We need the insulating link that pushes a vacuum interrupter's moving contact, 1,800 a year. Heights count from the shoulder of the earthed lower stud.

Two steel studs, 22 mm thick with knurled and waisted inner ends, are already designed. The lower one ends at 105 mm. The upper one, live in a 40.5 kV network, comes down from 419 to 314 mm. Leave the lower stud bare up to 35 mm for a spring cap and a spanner. Stay below 366 mm, because the link rises 20 mm toward a fixed conductor at 386 mm. Around it is a smooth round cavity, 142 mm wide at height 0 and 132 mm at 466 mm.

Closed, it carries 4,000 N in compression. Opening jerks it with an estimated 27 kN in tension, 10,000 times. Condensation occurs, so the surface path must be at least 18 mm per kV, or 729 mm. Test voltages are 95 kV, and 185 kV impulse.

The surface path decides the shape. A smooth rod 323 mm long would give only 8 mm per kV. Sixteen sheds at 18 mm pitch add up to about 16 x 53 = 848 mm, or about 21 mm per kV.

Epoxy is gelled under pressure round both studs, so it fills their knurls and waists and needs no glued joint. The mould parts along the axis. The shed faces slope by 12°, which lets them leave the mould and lets drops run off.

The sheds are 88 mm across and keep at least 23 mm of air to the cavity wall. Between the studs lie 209 mm of solid resin. The core is 41 mm thick at its narrowest. Round a stud that leaves a ring of π x (20.5² - 11²) = 940 mm², so the estimated 27 kN gives 29 MPa in tension. That jerk, and the wet surface, still have to be tested.

The part in OpenSCAD (millimetres):

```openscad
// Insulating rod. Its lower end is at zero here, 36 mm (ROD_Z) above the lower stud's shoulder, from which the brief counts; STEM_Z and STUD_Z count from that shoulder too.

$fn = 120;

STEM_Z = 440;
LINK = 12;
STUD_D = 22;
STUD_FREE = 60;
STUD_CAST = 45;
STUD_KNURL = 14;
ROD_Z = 36;
ROD_CORE_R = 20.5;
ROD_END_R = 23;
// the sheds give a creepage of about 21 mm a kV
SHED_TIP = 44;
SHED_FIRST = 22;
SHED_PITCH = 18;
SHED_COUNT = 16;
THICK_WASHER = 6;  // DIN 7349; spreads the upper stud's force over the soft copper conductor above it
DISC_SPRING = 3;  // pressed flat on the upper stud's shoulder; keeps the force on that joint as it warms and settles
WASHER_PAIR = THICK_WASHER + DISC_SPRING;
STUD_Z = STEM_Z - LINK - WASHER_PAIR;
ROD_LONG = STUD_Z - STUD_FREE - ROD_Z;
ARC_STEP = 6;  // degrees per segment of a rounded corner
eps = 0.01;

function polar(centre, radius, angle) = [centre[0] + radius * cos(angle), centre[1] + radius * sin(angle)];

function heading(a, b) = atan2(b[1] - a[1], b[0] - a[0]);

function deflection(a, b, c) = (heading(b, c) - heading(a, b) + 540) % 360 - 180;

// Points of the corner b, between a and c, rounded if it has a radius.
function rounded(a, b, c) =
    let (radius = len(b) > 2 ? b[2] : 0)
    radius == 0 ? [[b[0], b[1]]] :
    let (
        turn = deflection(a, b, c),
        side = 90 * sign(turn),
        start = polar(b, radius * tan(abs(turn) / 2), heading(b, a)),
        centre = polar(start, radius, heading(a, b) + side),
        steps = ceil(abs(turn) / ARC_STEP)
    )
    [for (i = [0 : steps]) polar(centre, radius, heading(a, b) - side + turn * i / steps)];

// A closed outline through corners [u, v] or [u, v, radius].
module outline(corners) {
    n = len(corners);
    polygon([
        for (i = [0 : n - 1])
            each rounded(corners[(i + n - 1) % n], corners[i], corners[(i + 1) % n])
    ]);
}

// Corners of a row of rounded sheds on a core, which starts at radius below and ends at radius above.
function sheds(core, below, above, tip, first, pitch, count, slope = 12, nose = 2) =
    let (
        reach = 1 / sin(slope) - 1,
        rise = tan(slope),
        apex = tip + nose * reach,
        root = apex - pitch / 2 / rise,
        last = first + (count - 1) * pitch
    )
    [
        [below, first - (apex - below) * rise, 3],
        for (k = [0 : count - 2]) each [
            [apex, first + k * pitch, nose],
            [root, first + (k + 0.5) * pitch, (core - root) / reach]
        ],
        [apex, last, nose],
        [above, last + (apex - above) * rise, 3]
    ];

// Corners of the end of a stud that is cast into the insulating rod: knurled against turning, waisted against pulling, and rounded.
function stud_root(start) =
    let (r = STUD_D / 2, waist = start + STUD_KNURL, end = start + STUD_CAST)
    [[r, waist, 5], [r - 2.5, waist + 12, 20], [r, end - 7, 5], [r, end, 5], [-eps, end]];

module stud_room() {
    outline([[-eps, -ROD_Z], [STUD_D / 2, -ROD_Z], each stud_root(STUD_FREE - ROD_Z)]);
}

module room() {
    stud_room();
    translate([0, STUD_Z - 2 * ROD_Z]) mirror([0, 1]) stud_room();
}

rotate_extrude()
    difference() {
        outline([
            [0, 0],
            [ROD_END_R, 0, 3],
            each sheds(ROD_CORE_R, ROD_END_R, ROD_END_R, SHED_TIP, SHED_FIRST, SHED_PITCH, SHED_COUNT),
            [ROD_END_R, ROD_LONG, 3],
            [0, ROD_LONG]
        ]);
        room();
    }
```
